A gearmotor stands shaft down beside each hip of a walking frame, and this part carries it on the upright. The motor's axis is 30 mm out from the upright's face. Its gearhead is 32 mm across, with a 19 mm pilot 2 mm high and four M3 threads, 8 mm deep, on a 26 mm circle. Below the motor's mounting face, the upright has clearance holes for M4 screws at 5 and 25 mm, 26 mm either side of the axis, and 4 mm dowels at 5 mm, 16 mm either side, that stand out by 6 mm. A coupling 30 mm across turns on the motor's axis, and its top is 14 mm below that face. The motor reacts with 6.5 N m at its peak. Two are needed for the year's single frame.

The motor must stand square to the upright and in line with a coupling, so this is one L-shaped piece milled from a 6061 block. The pilot bore and screw holes are made in one set-up.

The top is 10 mm thick, which leaves 4 mm above the coupling. A pocket 4 mm deep underneath thins it to 6 mm behind a rim. It saves mass, and the 3 mm heads of the M3 screws sit inside it.

The leg is 12 mm thick and ends 33 mm below the motor's face. Its posts clear the coupling by 10.5 mm. Its middle is open over 36 mm, since only the posts at the sides hold screws. The upper pair of M4 threads runs 12 mm into the edge of the top, and the lower pair goes through the posts. At 52 mm apart, a pair takes 6.5 / 0.052 = 125 N a screw. The dowel holes are 7 mm deep and 4.02 mm wide, so the shelf slides onto its pins. The outer corners are cut off by 10 mm.

The model, in FreeCAD:

```python
"""Hip shelf. The motor stands on z = 0; the leg hangs toward +z."""

import math
import FreeCAD as App
import Part
from FreeCAD import Vector

PLATE = 10
LEAD_IN = 0.5
PITCH = {3: 0.5, 4: 0.7, 5: 0.8, 6: 1, 8: 1.25}
CLEAR = {3: 3.4, 4: 4.5, 5: 5.5, 6: 6.6, 8: 9}
SMALL_THREAD = 12
DOWEL_D = 4
DOWEL_L = 16
PIN_SLIP = 0.02
REAM_STOCK = 0.2
DOWEL_EASY = DOWEL_D + PIN_SLIP
HIP_AXIS = 30  # motor axis, from the upright's outer face
SHELF_TOP, SHELF_L, SHELF_W, SHELF_CUT, SHELF_LEG, SHELF_LEG_T = 110, 56, 62, 10, 33, 12
SHELF_GAP, SHELF_POCKET = 36, (17, 3, 4)  # between the two posts of the leg; underneath: from, rim, deep
SHELF_SCREWS = [(c * 26, drop) for drop in (PLATE / 2, 25) for c in (1, -1)]  # across, below the shelf's top
SHELF_DOWELS = [(c * 16, SHELF_TOP - PLATE / 2) for c in (1, -1)]
HIP_MOTOR = dict(head_d=32, head_l=55, ring=4, can_d=35, can_l=70, shaft_d=8, shaft_l=26, pilot=19, pcd=26, screw=3, ratio=64, stages=3, brake_l=0, encoder_l=18)


def outline(corners, z=0):
    """A face at height z from corners (x, y) or (x, y, radius)."""
    points, runs = [Vector(c[0], c[1], z) for c in corners], []
    for k, (corner, p) in enumerate(zip(corners, points)):
        if len(corner) < 3:
            runs.append([p])
            continue
        a, b = (points[k - 1] - p).normalize(), (points[(k + 1) % len(points)] - p).normalize()
        half, r = math.acos(a.dot(b)) / 2, corner[2]
        runs.append([p + a * (r / math.tan(half)), p + (a + b).normalize() * (r / math.sin(half) - r), p + b * (r / math.tan(half))])
    edges = []
    for run, after in zip(runs, runs[1:] + runs[:1]):
        if len(run) == 3:
            edges.append(Part.Arc(*run).toShape())
        if (after[0] - run[-1]).Length > 1e-6:
            edges.append(Part.LineSegment(run[-1], after[0]).toShape())
    return Part.Face(Part.Wire(edges))


def oblong(x0, x1, y0, y1, r=None):
    return [(x, y, r) if r else (x, y) for x, y in ((x0, y0), (x1, y0), (x1, y1), (x0, y1))]


def four(size):
    return [(a * size[0] / 2, b * size[1] / 2) for a in (1, -1) for b in (1, -1)]


def drill(shape, spots, d, depth, along=(0, 0, -1)):
    """Holes from these spots on a face."""
    for p in spots:
        shape = shape.cut(Part.makeCylinder(d / 2, depth, Vector(*p), Vector(*along)))
    return shape


def tap(shape, spots, m, depth, along):
    """Blind tapped holes: the drill goes three pitches deeper."""
    shape = drill(shape, spots, m, depth, along)
    return drill(shape, spots, m - PITCH[m], depth + 3 * PITCH[m], along)


def seat(shape, spot, d, depth, along):
    """The bore for the motor's pilot, with its lead-in."""
    shape = drill(shape, [spot], d, depth, along)
    return shape.cut(Part.makeCone(d / 2 + LEAD_IN, d / 2, LEAD_IN, Vector(*spot), Vector(*along)))


def level(points, z):
    return [(x, y, z) for x, y in points]


def dowel_holes(shape, spots, d, depth, along):
    """Blind reamed holes: the drill goes a little deeper."""
    shape = drill(shape, spots, d, depth, along)
    return drill(shape, spots, round(d - REAM_STOCK, 1), depth + 0.5, along)


def face_screws(motor, x=0):
    """The four face screws of a gearhead whose axis stands at x."""
    return [(x + a, b) for a, b in four([motor["pcd"] / math.sqrt(2)] * 2)]


SHELF_OUTLINE = [(0, -SHELF_W / 2), (SHELF_L - SHELF_CUT, -SHELF_W / 2), (SHELF_L, SHELF_CUT - SHELF_W / 2), (SHELF_L, SHELF_W / 2 - SHELF_CUT), (SHELF_L - SHELF_CUT, SHELF_W / 2), (0, SHELF_W / 2)]
SHELF_NOTCH = oblong(-PLATE, SHELF_LEG_T + PLATE, -SHELF_GAP / 2, SHELF_GAP / 2, 6)
SHELF_HOLLOW = [(max(x - SHELF_POCKET[1], SHELF_POCKET[0]), y - math.copysign(SHELF_POCKET[1], y), 6) for x, y in SHELF_OUTLINE]
SHELF_TAPS = [(0, y, drop) for y, drop in SHELF_SCREWS]
SHELF_SOCKETS = [(0, y, SHELF_TOP - z) for y, z in SHELF_DOWELS]
SHELF_SOCKET = DOWEL_L - PLATE + 1

shelf = outline(SHELF_OUTLINE).extrude(Vector(0, 0, PLATE))
leg = Part.makeBox(SHELF_LEG_T, SHELF_W, SHELF_LEG, Vector(0, -SHELF_W / 2, 0))
shelf = shelf.fuse(leg).removeSplitter()
shelf = shelf.cut(outline(SHELF_NOTCH, PLATE).extrude(Vector(0, 0, SHELF_LEG)))
shelf = shelf.cut(outline(SHELF_HOLLOW, PLATE - SHELF_POCKET[2]).extrude(Vector(0, 0, SHELF_POCKET[2])))
shelf = seat(shelf, (HIP_AXIS, 0, 0), HIP_MOTOR["pilot"], PLATE, (0, 0, 1))
shelf = drill(shelf, level(face_screws(HIP_MOTOR, HIP_AXIS), PLATE), CLEAR[3], PLATE)
shelf = tap(shelf, SHELF_TAPS[:2], 4, SMALL_THREAD, (1, 0, 0))
shelf = drill(shelf, SHELF_TAPS[2:], 4, SHELF_LEG_T, (1, 0, 0))
shelf = dowel_holes(shelf, SHELF_SOCKETS, DOWEL_EASY, SHELF_SOCKET, (1, 0, 0))

result = shelf.removeSplitter()
Part.show(result)
```
